We need the upper housing of a folding drone's left front arm. It carries a rotor that lifts up to 0.474 N. Measure from the rotor's axis: x outboard, z up from the pod's underside.

The hinge axis is at (−69, 3.5). Its upper bearing is 5.92 mm across and starts at z 9.5; the motor's plug, 3.2 × 1.3 mm, must pass up through it. With the arm open, a springy finger stands 5.05 mm from the hinge axis, inboard and 35° toward −y, from z 1.9 up. The arm should click at both ends of its 124° swing toward +y.

The motor is 7 mm across and 20 long, lies along x from −11 at z 6.5, goes in from below and needs air. Two bushes, 3.5 mm outside with 4.5 mm flanges, seat at z 6.4 and 13.7. A cover closes the arm from below, with screw holes at (−48, −2) and (0, ±9.3). Yearly need: 200,000.

The bearing load is modest: 0.474 N × 69 mm = 33 N mm. A hollow ABS beam with 1 mm walls, open below, suits it and leaves an injection mould in a straight draw. It is 12.4 mm wide at the root and 10.6 at the pod.

Two saddles reach 1.2 mm past the can's middle. Their sides stand 6.96 mm apart, so the 7 mm motor goes in with a light push and stays. A bed between them leaves 0.1 mm for glue, which keeps it from turning. Eight vents lie above it.

The bushes press into a 5.6 mm tube on six 1 mm ribs, and the pod's crown stays open round it.

The journal is 5.8 mm outside. Its 3.8 mm bore passes the plug, which measures 3.45 mm across its corners, and leaves a 1 mm wall. Two lobes at the drum's foot rise to 5.9 mm radius. A 50° flank on each holds the arm, and a gentle back lets the finger ride up.

The model, in build123d:

```python
"""Front arm left."""

import functools
import math
from build123d import *

WALL = 1.0
DRAFT = 1.0
RIB = 1.0
STOP_GAP = 0.04
LEAD_IN = 0.5  # chamfer where two pieces must find each other
PILOT = 1.1
BOSS = 3.2
ARM_L, ARM_OFFSET = 69, 3.5  # the hinge lies beside the centre line, so that the arm folds flat on the body
FRONT = dict(hinge=(20.5, -27.5), sweep=-35, fold=123.6, relief=1, z=26.6, rise=0, hand=1, exit=232, blades=134, park=0, packed=(90, 90), spin=-1)
REAR = dict(hinge=(18.5, 41.5), sweep=22, fold=-107, relief=0, z=1, rise=4.5, hand=-1, exit=252, blades=8, park=-14, packed=(78.3, 113), spin=1)
ROOT_HALF, TIP_HALF, TIP_H = 6.2, 5.3, 11.2
NECK_L, CREASE_L, KNEE_L, FLAT_L = 12.5, 15.5, 17, 13.5
REAR_RAMP = 5.5  # the rear arms rise from the neck in a longer facet
NECK_LOW, NECK_HIGH, KNEE_LOW, CREASE_HIGH = 1.5, 9.3, -1.3, 12
DRUM_R, DRUM_WALL = 5, 1.5
JOURNAL_D = 5.8
JOURNAL_L = 2.2
JOURNAL_BORE = 3.8
RIDGE_R = 5.05
RIDGE_LAND = 0.4
DETENT_PRELOAD, DETENT, DETENT_HOLD, LOBE_H = 0.3, 0.55, 50, 1.6  # bend of the finger at the open stop, further bend over the lobe, slope of its flank
POD_R, CROWN_OUT, CROWN_IN, POD_H, POD_SPLIT, SPLIT_X = 9.1, 8.1, 6.8, 16, 6.5, -2.4
SPOKES, SPOKE_Z = 6, (10.7, 13.5)
TUBE_D, TUBE_Z = 5.6, (6.4, 13.7)
EAR_Y, EAR_D = 9.3, 3.4
EAR_PILOT = 3.3
VENT_X, VENT_STEP, VENT_Y, VENT_SIZE = -11.4, 4.3, 2.1, (2.8, 1.5)
ARM_SCREW, ARM_SEAT = (-48, -2), 2.4
SADDLES, SADDLE_WRAP, SADDLE_NIP = (-13.55, -29.5), 1.2, 0.02  # they reach past the can's middle
GLUE_W, GLUE_GAP = 2.4, 0.1  # the bed between the saddles on which the can is glued against turning
MOTOR_D = 7
MOTOR_L = 20
MOTOR_X, MOTOR_Z = -11, 6.5
BUSH_OD = 3.5


def tan(degrees):
    return math.tan(math.radians(degrees))


def polar(radius, degrees):
    return radius * math.cos(math.radians(degrees)), radius * math.sin(math.radians(degrees))


def whole(half):
    """A half outline with its mirror image, anticlockwise."""
    return [*half, *((-x, y) for x, y in reversed(half) if x)]


def rectangle(x0, x1, y0, y1):
    return [(x0, y0), (x1, y0), (x1, y1), (x0, y1)]


def inset(outline, by):
    """The outline with each side moved inward; by is one distance, or one for each side."""
    by = by if isinstance(by, list) else [by] * len(outline)
    sides = list(zip(outline, outline[1:] + outline[:1]))
    turn = math.copysign(1, sum(a[0] * b[1] - b[0] * a[1] for a, b in sides))
    lines = []
    for (a, b), step in zip(sides, by):
        nx, ny = turn * (a[1] - b[1]) / math.dist(a, b), turn * (b[0] - a[0]) / math.dist(a, b)
        lines.append((nx, ny, nx * a[0] + ny * a[1] + step))
    return [((c * e - b * f) / (a * e - b * d), (a * f - c * d) / (a * e - b * d)) for (a, b, c), (d, e, f) in zip(lines[-1:] + lines[:-1], lines)]


def drafted(outline, z0, z1, lean=DRAFT, by=0, at=None):
    """A prism that narrows from z0 toward z1. It has the outline, moved in by `by`, at height `at` (z0 if left out)."""
    leans = lean if isinstance(lean, list) else [lean] * len(outline)
    way, at = math.copysign(1, z1 - z0), z0 if at is None else at
    rims = [[Vector(x, y, z) for x, y in inset(outline, [by + way * (z - at) * tan(a) for a in leans])] for z in (z0, z1)]
    sides = [(rims[0][k - 1], rims[0][k], rims[1][k], rims[1][k - 1]) for k in range(len(outline))]
    return Solid(Shell([Face(Wire.make_polygon(corners)) for corners in rims + sides])).fix()


def post(x, y, z0, z1, d, lean=DRAFT):
    """A round boss or cored hole, d across at z0, that narrows toward z1."""
    seat, length = Plane((x, y, z0), x_dir=(0.6, 0.8, 0), z_dir=(0, 0, z1 - z0)), abs(z1 - z0)
    return Solid.make_cone(d / 2, d / 2 - length * tan(lean), length, seat) if lean else Solid.make_cylinder(d / 2, length, seat)


def funnel(x, y, z, d, way, size=LEAD_IN):
    """The lead-in at the mouth, at z, of a bore that runs up (way 1) or down (-1)."""
    return post(x, y, z - way * 0.05, z + way * (size + 0.1), d + 2 * (size + 0.05), 45)


def across_x(profile, x0=-60, x1=60):
    """A side profile (y, z), drawn through from x0 to x1."""
    return Solid.extrude(Face(Wire.make_polygon([(x0, y, z) for y, z in profile])), (x1 - x0, 0, 0))


def across_y(profile, y0=-60, y1=60):
    """A profile (x, z), drawn through from y0 to y1."""
    return Solid.extrude(Face(Wire.make_polygon([(x, y0, z) for x, z in profile])), (0, y1 - y0, 0))


def root_flank():
    """The outer flank of an arm's root, from the drum to the beam, about the hinge."""
    return (-1.5, -4.3), (NECK_L - 0.1, -ARM_OFFSET - ROOT_HALF)


def arm_underside(rise):
    """x and z of the corners of an arm's lower edge."""
    return [(-ARM_L - 40, rise + NECK_LOW), (NECK_L - ARM_L, rise + NECK_LOW), (KNEE_L - ARM_L, rise + KNEE_LOW), (-FLAT_L, 0), (50, 0)]


def underside_at(rise, x):
    (x0, z0), (x1, z1) = arm_underside(rise)[2:4]
    return z0 + (z1 - z0) * (x - x0) / (x1 - x0) if x < x1 else 0


def arm_seat(rise):
    """Where the bosses of housing and cover meet."""
    return underside_at(rise, ARM_SCREW[0]) + ARM_SEAT


def below_arm(rise, up, cup=False):
    """All that lies less than `up` over the arm's underside; with cup, also the outer half of the pod up to its seam."""
    line = [(x, z + up) for x, z in arm_underside(rise)]
    if cup:
        line[-1:] = [(SPLIT_X - 0.3, up), (SPLIT_X, POD_SPLIT), (50, POD_SPLIT)]
    return across_y([*line, (50, -40), (-ARM_L - 40, -40)])


def beam_outline():
    root = [*root_flank(), (ARM_L - 4, -ARM_OFFSET - TIP_HALF), (ARM_L - 4, TIP_HALF - ARM_OFFSET), (NECK_L - 1, ROOT_HALF - ARM_OFFSET), (-1.5, ROOT_HALF - ARM_OFFSET)]
    return [(s - ARM_L, w + ARM_OFFSET) for s, w in root]


@functools.cache
def arm_body(rise, by=0):
    """Beam, drum and pod as one body, moved in by `by`, running on under the arm's underside."""
    fall, crease = (rise + CREASE_HIGH - TIP_H) / (ARM_L - CREASE_L - POD_R), CREASE_L + REAR_RAMP * (rise == REAR["rise"]) - ARM_L
    top = [(-ARM_L - 9, rise + NECK_HIGH), (NECK_L - ARM_L, rise + NECK_HIGH), *((x, TIP_H - (x + POD_R) * fall) for x in (crease, 0)), (0, -9), (-ARM_L - 9, -9)]
    pod = [(0, -4), (POD_R + 0.07, -4), (POD_R - 0.19, TIP_H - 0.4), (CROWN_OUT, TIP_H + 0.6), (CROWN_OUT - 0.05, POD_H - 1.3), (CROWN_IN + 0.5, POD_H), (0, POD_H)]
    if by:
        pod = [(0, -4), (POD_R + 0.07 - by, -4), (POD_R - 0.19 - by, TIP_H - 0.4 - by / 2), (CROWN_OUT - 1.25 * by, TIP_H + 0.6 - by / 2), (0, TIP_H + 0.6 - by / 2)]
    with BuildPart() as body:
        outline = inset(beam_outline(), [0] * 5 + [2 * by])
        add(drafted(outline, -4, 20, by=by, at=rise))
        add(post(-ARM_L, ARM_OFFSET, rise - 9, 20, 2 * (DRUM_R - by * DRUM_WALL + 9 * tan(DRAFT))))
        add(across_y(inset(top, by)), mode=Mode.INTERSECT)
        if not by:
            chamfer([e for e in body.edges() if e.length > 30 and e.center().Z > TIP_H - 1], 0.4)
        with BuildSketch(Plane.XZ):
            Polygon(*pod, align=None)
        revolve(axis=Axis.Z)
    return body.part


def detent_lobes(arm):
    """Two lobes at the drum's foot. Behind the first the finger stays bent and presses the open arm on its stop; behind the second it
    keeps the arm folded; between them it is free."""
    crest, foot = RIDGE_R + DETENT_PRELOAD + DETENT, arm["rise"] + NECK_LOW + WALL
    lobes = []
    for angle, toward, preload in ((arm["sweep"], -1, DETENT_PRELOAD), (arm["sweep"] + arm["fold"], 1, -STOP_GAP)):
        flank = [(r, RIDGE_LAND / 2 + (r - RIDGE_R - preload) / tan(DETENT_HOLD)) for r in (DRUM_R - 0.6, crest - 0.1)]
        past = math.degrees(flank[1][1] / crest)
        outline = [*flank, polar(crest, past + 2), polar(crest - 0.03, past + 5), polar(DRUM_R - 0.4, past + 32)]
        lobes.append(Pos(-ARM_L, ARM_OFFSET) * Rot(0, 0, 180 - arm["hand"] * angle) * drafted([(u, toward * v) for u, v in outline], foot, foot + LOBE_H, 0.55))
    return lobes


def motor_room():
    return Solid.make_cylinder(MOTOR_D / 2 - SADDLE_NIP, MOTOR_L + 0.2, Plane((MOTOR_X + 0.1, 0, MOTOR_Z), z_dir=(-1, 0, 0)))


@functools.cache
def arm_housing(rear):
    arm = REAR if rear else FRONT
    rise = arm["rise"]
    with BuildPart() as inside:
        for x in SADDLES:
            add(drafted(rectangle(x - RIB / 2, x + RIB / 2, -8, 8), MOTOR_Z - SADDLE_WRAP, 19, -0.55))
        grip = MOTOR_D / 2 - SADDLE_NIP
        add([motor_room(), across_x(whole([(grip + 0.4, MOTOR_Z - SADDLE_WRAP - 0.1), (grip + 0.01, MOTOR_Z - SADDLE_WRAP + LEAD_IN), (grip, MOTOR_Z)]))], mode=Mode.SUBTRACT)
        bed = drafted(rectangle(SADDLES[1], SADDLES[0], -GLUE_W / 2, GLUE_W / 2), MOTOR_Z + 2, 19, 0)
        add(bed - Solid.make_cylinder(MOTOR_D / 2 + GLUE_GAP, 40, Plane((0, 0, MOTOR_Z), z_dir=(-1, 0, 0))))
        for x in (MOTOR_X + RIB / 2 + 0.1, MOTOR_X - MOTOR_L - RIB / 2 - 0.1):  # the motor's end stops
            add(drafted(rectangle(x - RIB / 2, x + RIB / 2, -0.9, 0.9), MOTOR_Z + 2.2, 19, -0.55))
        add(post(*ARM_SCREW, arm_seat(rise), 19, BOSS, -0.55))
        add(arm_body(rise, WALL / 2), mode=Mode.INTERSECT)

    with BuildPart() as housing:
        add(arm_body(rise))
        add([post(0, y, POD_SPLIT - 1, TIP_H - 0.6, EAR_D) for y in (EAR_Y, -EAR_Y)])
        add(arm_body(rise, WALL), mode=Mode.SUBTRACT)
        add(below_arm(rise, WALL, cup=True), mode=Mode.SUBTRACT)
        add(inside.part)

        # the open crown, with the bearing tube on its spokes
        add(post(0, 0, POD_H + 1, TIP_H - 0.5, 2 * CROWN_IN + 0.1), mode=Mode.SUBTRACT)
        with BuildSketch(Plane.XY.offset(SPOKE_Z[0])):
            with PolarLocations(5.2, SPOKES, 30):
                Rectangle(5.6, RIB)
        extrude(amount=SPOKE_Z[1] - SPOKE_Z[0])
        add([post(0, 0, TIP_H + 0.35, z, TUBE_D) for z in TUBE_Z])
        add(post(0, 0, TUBE_Z[0] - 0.1, TUBE_Z[1] + 0.1, BUSH_OD - 0.04, 0), mode=Mode.SUBTRACT)

        with BuildSketch(Plane.XY.offset(TIP_H - 1.4)):
            with Locations(*[(VENT_X - k * VENT_STEP, y) for k in range(4) for y in (VENT_Y, -VENT_Y)]):
                RectangleRounded(*VENT_SIZE, 0.5)
        extrude(amount=6, mode=Mode.SUBTRACT)

        # the hollow journal that the plug and its leads pass through, and the detent's lobes
        add(post(-ARM_L, ARM_OFFSET, rise + NECK_HIGH - 0.1, rise + NECK_HIGH + JOURNAL_L, JOURNAL_D, 0))
        chamfer(housing.edges().filter_by(GeomType.CIRCLE).filter_by(lambda e: abs(e.radius - JOURNAL_D / 2) < 0.01).sort_by(Axis.Z)[-1], LEAD_IN)
        add(post(-ARM_L, ARM_OFFSET, rise + NECK_HIGH - 2, rise + NECK_HIGH + 3, JOURNAL_BORE, 0), mode=Mode.SUBTRACT)
        add(funnel(-ARM_L, ARM_OFFSET, rise + NECK_HIGH - WALL, JOURNAL_BORE, 1), mode=Mode.SUBTRACT)
        add(detent_lobes(arm))
        add(post(*ARM_SCREW, arm_seat(rise) - 0.1, arm_seat(rise) + 5, PILOT, 0), mode=Mode.SUBTRACT)
        add([post(0, y, POD_SPLIT - 0.1, POD_SPLIT + EAR_PILOT, PILOT, 0) for y in (EAR_Y, -EAR_Y)], mode=Mode.SUBTRACT)
    return housing.part


shape = arm_housing(False)
hand = 1

result = shape if hand > 0 else shape.mirror(Plane.XZ)
```
